Design the left-hand propeller for a ducted underwater thruster: seen from behind, it turns anticlockwise to push ahead. Datum: the rotor disc's rear face, forward positive, in mm.
- Rotor: 35 across, from 0 to 31. Its disc has two M3 threads on a 20 circle, and two 5 mm water vents on the same circle, a quarter turn away. A clip 9 across stands behind its middle.
- Duct: 78 bore between 4 and 22.
- A fixed hub 40 across begins at 33; fixed arms begin at -11 beside the hub and at -3 beside the duct.
- Duty: 51 N ahead at 3,500 rpm with 0.5 N m, and 40 N astern.
- Run true on the rotor, and let water through the vents.
- Fresh and salt water.
- 80 a year.

Twisted blades on a thin sleeve would need a costly mould, and 80 a year don't carry it. I sinter the propeller in PA12.

The hub is a sleeve that slips over the rotor, 40 across to continue the fixed hub, with a 35.5 bore. Six slim ribs in the bore touch the rotor and centre it. A 4 mm web bears on the disc, with two screw holes, two 5 mm vents and a 10 mm hole for the clip. A skirt behind the web surrounds the screw heads and ends 2 short of the arms.

Four blades reach 76 across, 1 mm from the duct. The pitch is 76: at 3,500 rpm that is 4.4 m/s. The sections have 4% camber and thin from about 3.3 at the hub to 2.2 at the tip. Each blade carries about 13 N some 10 mm out from the hub, roughly 6 MPa at its root.

CAD program (build123d, mm):

```python
"""Propeller left. z runs forward; the rotor disc's rear face, the brief's 0, lies at z = -41."""

import math
from functools import cache
from build123d import *

CLEAR = {2: 2.4, 2.5: 2.9, 3: 3.4, 4: 4.5, 5: 5.5}
DUCT_L = 52
HUB_R = 20
HUB_END = -8
SKIRT_END = -50                                    # the skirt ends 2 short of the fixed arms
PROP_R, PROP_PITCH, BLADES, BLADE_Z, BLADE_SPAN, BLADE_TURN = 38, 76, 4, -27, 56, 37
CAMBER, BLADE_EDGE = 0.04, 0.8
CAN_D = 35
DISC_Z = -41
PROP_SCREW_R = 10
VENT_D = 5
PROP_WEB = 4
PROP_BORE = CAN_D + 0.5
PROP_RIBS = 6
PROP_END = DISC_Z - PROP_WEB
E_D = 9
UP = (Align.CENTER, Align.CENTER, Align.MIN)
CUT = Mode.SUBTRACT


def polar(r, degrees):
    return r * math.cos(math.radians(degrees)), r * math.sin(math.radians(degrees))


def revolved(profile):
    return Solid.revolve(Face(Wire.make_polygon([(r, 0, z) for r, z in profile])), 360, Axis.Z)


def across(angle, r):
    """A plane that faces outward at radius r, with its y along the shaft."""
    return Plane((*polar(r, angle), 0), x_dir=(*polar(1, angle + 90), 0), z_dir=(*polar(1, angle), 0))


PROP_SCREWS = [(PROP_SCREW_R, 0), (-PROP_SCREW_R, 0)]
PROP_VENTS = [(0, PROP_SCREW_R), (0, -PROP_SCREW_R)]


def foil(chord, thick):
    """A cambered section along x: round at its leading edge, +x, and thin at its trailing edge."""
    def point(s, side):
        half = (thick - BLADE_EDGE * s) * 1.3 * math.sqrt(s) * (1 - s) + BLADE_EDGE / 2 * s
        return chord * (0.5 - s), 4 * CAMBER * chord * s * (1 - s) + side * half
    stations = (0.02, 0.1, 0.3, 0.55, 0.8, 1)
    with BuildSketch(mode=Mode.PRIVATE) as section:
        with BuildLine():
            skin = Spline(*[point(s, 1) for s in stations[::-1]], point(0, 0), *[point(s, -1) for s in stations])
            Line(skin @ 1, skin @ 0)
        make_face()
    return section.sketch


@cache
def make_propeller_right():
    with BuildPart(mode=Mode.PRIVATE) as blade:             # sections of one pitch, thinner toward the tip
        for r, thick in ((HUB_R - 5, 3.6), (HUB_R + 4, 3), (HUB_R + 12, 2.5), (PROP_R + 1, 2.2)):
            wide, high = 2 * r * math.tan(math.radians(BLADE_SPAN / 2)), PROP_PITCH * BLADE_SPAN / 360
            with BuildSketch(across(0, r)):
                with Locations((0, BLADE_Z)):
                    add(foil(math.hypot(wide, high), thick), rotation=math.degrees(math.atan2(high, wide)))
        loft()
        Cylinder(PROP_R, 4 * DUCT_L, mode=Mode.INTERSECT)
    with BuildPart() as propeller:
        with Locations((0, 0, SKIRT_END)):
            Cylinder(HUB_R, HUB_END - 1 - SKIRT_END, align=UP)
            Cylinder(HUB_R - 2, PROP_END - SKIRT_END, align=UP, mode=CUT)
        with PolarLocations(0, BLADES, BLADE_TURN):
            add(blade.part)
        add(revolved([(0, DISC_Z), (PROP_BORE / 2, DISC_Z), (PROP_BORE / 2, HUB_END - 1.6), (PROP_BORE / 2 + 0.6, HUB_END - 1), (0, HUB_END - 1)]), mode=CUT)
        with Locations((0, 0, DISC_Z)):
            with PolarLocations(CAN_D / 2 + 0.8, PROP_RIBS):        # ribs centre it on the rotor
                Cone(0.82, 0.7, 12, align=UP)
            Hole(E_D / 2 + 0.5, PROP_WEB)
            with Locations(*PROP_SCREWS):
                Hole(CLEAR[3] / 2, PROP_WEB)
            with Locations(*PROP_VENTS):
                Hole(VENT_D / 2, PROP_WEB)
    return propeller.part


@cache
def make_propeller_left():
    with BuildPart() as propeller:
        add(mirror(make_propeller_right(), Plane.XZ, mode=Mode.PRIVATE))
    return propeller.part


result = make_propeller_left()
```
